In the drone's two-axis gimbal this arm turns on the roll motor's shaft and carries the pitch motor. Origin: where the roll axis (x, astern) and the pitch axis (y, right) cross.

- **Roll shaft:** 4 mm, ending at x = 37.5, with a flat 1.6 mm from its axis from there to 47.5. The hanger's face is at x = 50.
- **Roll stops:** 2 mm pins reach from the hanger to x = 42.5, 12 mm above and below the axis. They must stop the arm at 48°.
- **Pitch motor:** its face is at y = -22, with four M2 threads on a 14 mm circle and a 4 mm shaft pointing right, which carries a 5 mm circlip just off the face.
- **Cradle:** its hub, 9 mm high, runs from x = -6 to x = 14 with the camera level. It ends at y = -13.5 and must be stopped 3° past 90° down and 30° up. Right of y = -7, cradle and camera sweep a 31.5 mm radius about the pitch axis.
- **Leads:** two run along the arm and must be tied to it.

About 0.2 kg hangs on it, at 6 g in landings. 1,000 a year.

Stiffness and true faces matter more than strength: 0.2 kg at 6 g is only 12 N. I mill it from 6061-T6 on three-axis machines in three set-ups, then drill, ream and tap it in a jig.

An L keeps clear of the camera. The beam is 8 mm thick and lies left of y = -14, 0.5 mm from the cradle's hub, so the motor's screw heads are sunk. The hub for the roll shaft starts 32 mm behind the pitch axis, just outside the sweep. It grips 12 mm of shaft, with an M3 set screw on the flat.

The beam is 14 mm high, which sets the roll stop: its face meets a pin when cos θ = (7 + 1) / 12, at 48°. Two holes, 9 mm from the pitch axis, take 2 mm pins that stop the cradle.

Two slots, 3.5 mm wide, lighten the arm. The one along the beam leaves 2.25 mm rails for cable ties.

CAD program (CadQuery, mm):

```python
"""Roll arm, in the aircraft's coordinates: the brief's origin lies at (-16.5, 0, 48) here."""

import math
import cadquery as cq

PLAY = 0.2  # round a sunk screw head
CAP_HEADS = {2: (3.8, 2.0, 1.5), 2.5: (4.5, 2.5, 2.0), 3: (5.5, 3.0, 2.5)}  # ISO 4762: across, high, key
CLEAR_HOLES = {2: 2.4, 2.5: 2.9, 3: 3.4}
GIMBAL_Z, PITCH_X = 48.0, -16.5
PITCH_RANGE = (-90, 30)
LIMIT_PIN = (2.0, 12.0)
OVERTRAVEL = 3.0
PITCH_LIMIT_R = 9.0
PITCH_FACE = -22.0
GIMBAL_SHAFT = 4.0
GIMBAL_BOLT_CIRCLE = 14.0
ROLL_ARM_BLEND = 3.5
ROLL_ARM_HEIGHT, ROLL_ARM_BOSS, ROLL_ARM_INNER, ROLL_HUB = 14.0, 22.0, -14.0, (15.5, 33.0)
ROLL_ARM_PLAN = [(ROLL_HUB[1], 6.5, 1), (ROLL_HUB[0], 6.5, 1), (ROLL_HUB[0], ROLL_ARM_INNER, 3.5), (PITCH_X - ROLL_ARM_BOSS / 2 - 0.2, ROLL_ARM_INNER, 0),
                 (PITCH_X - ROLL_ARM_BOSS / 2 - 0.2, PITCH_FACE, 0), (11.5, PITCH_FACE, 2), (ROLL_HUB[1], -11.0, 1)]
ROLL_ARM_SLOTS = [((27.0, -10.0), (18.0, -14.8), 3.5), ((10.0, -18.0), (0.0, -18.0), 3.5)]
ROLL_SET_X = 28.0
CRADLE_HUB = (-22.5, -13.5, 4.5)


def prism(corners, start, end):
    """A body from (x, y, corner radius) points, drawn out between two heights."""
    body = cq.Workplane("XY", origin=(0, 0, start)).polyline([c[:2] for c in corners]).close().extrude(end - start)
    for x, y, radius in corners:
        if radius:
            corner = cq.selectors.NearestToPointSelector((x, y, (start + end) / 2))
            body = body.edges("|Z").edges(corner).fillet(radius)
    return body


def slot_between(start, end, width):
    (x0, y0), (x1, y1) = start, end
    return (
        cq.Workplane("XY", origin=((x0 + x1) / 2, (y0 + y1) / 2, GIMBAL_Z))
        .slot2D(math.dist(start, end) + width, width, math.degrees(math.atan2(y1 - y0, x1 - x0)))
        .extrude(half, both=True)
    )


PITCH_MOTOR_PLACE = cq.Workplane("XZ", origin=(PITCH_X, PITCH_FACE, GIMBAL_Z))
PITCH_GRIP = 5.5
HUB_ANGLE = OVERTRAVEL + math.degrees(math.asin((CRADLE_HUB[2] + LIMIT_PIN[0] / 2) / PITCH_LIMIT_R))
PITCH_LIMIT_ANGLES = [math.radians(s * HUB_ANGLE - end) for s, end in zip((1, -1), PITCH_RANGE)]
PITCH_LIMITS = [(PITCH_LIMIT_R * math.cos(a), PITCH_LIMIT_R * math.sin(a)) for a in PITCH_LIMIT_ANGLES]
SHAFT_CLEARANCE = 6.0
LEAD_IN = 0.4


def roll_arm_side():
    """The roll arm seen from the side: a boss for the motor and the arm behind it."""
    length = ROLL_HUB[1] - PITCH_X
    corners = cq.selectors.BoxSelector(
        (PITCH_X + 1, -31, GIMBAL_Z - half - 1), (PITCH_X + ROLL_ARM_BOSS / 2, 31, GIMBAL_Z + half + 1)
    )
    return (
        cq.Workplane("XZ", origin=(PITCH_X, 0, GIMBAL_Z))
        .circle(ROLL_ARM_BOSS / 2)
        .extrude(30, both=True)
        .moveTo(length / 2, 0)
        .rect(length, 2 * half)
        .extrude(30, both=True)
        .edges("|Y")
        .edges(corners)
        .fillet(ROLL_ARM_BLEND)
    )


half = ROLL_ARM_HEIGHT / 2
arm = prism(ROLL_ARM_PLAN, GIMBAL_Z - ROLL_ARM_BOSS, GIMBAL_Z + ROLL_ARM_BOSS).intersect(roll_arm_side())
for slot in ROLL_ARM_SLOTS:
    arm = arm.cut(slot_between(*slot))

# Shaft bore, with its lead-in
bore = cq.Workplane("YZ", origin=(ROLL_HUB[1], 0, GIMBAL_Z)).circle(GIMBAL_SHAFT / 2).extrude(-(ROLL_HUB[1] - ROLL_HUB[0] + 1))
arm = arm.cut(bore).faces(">X").edges("%CIRCLE").chamfer(LEAD_IN)

# Pitch motor: shaft clearance, sunk screws and limit pins
shaft = PITCH_MOTOR_PLACE.circle(SHAFT_CLEARANCE / 2).extrude(-9)
shanks = PITCH_MOTOR_PLACE.polarArray(GIMBAL_BOLT_CIRCLE / 2, 75, 360, 4).circle(CLEAR_HOLES[2] / 2).extrude(-PITCH_GRIP - 0.5)
heads = (
    PITCH_MOTOR_PLACE.workplane(offset=-PITCH_GRIP)
    .polarArray(GIMBAL_BOLT_CIRCLE / 2, 75, 360, 4)
    .circle(CAP_HEADS[2][0] / 2 + PLAY)
    .extrude(-3)
)
pins = PITCH_MOTOR_PLACE.pushPoints(PITCH_LIMITS).circle(LIMIT_PIN[0] / 2).extrude(-LIMIT_PIN[1])
arm = arm.cut(shaft).cut(shanks).cut(heads).cut(pins)

# Set screw
set_screw = cq.Workplane("XZ", origin=(ROLL_SET_X, 0, GIMBAL_Z)).circle(3 / 2).extrude(-ROLL_ARM_PLAN[0][1])
result = arm.cut(set_screw)
```
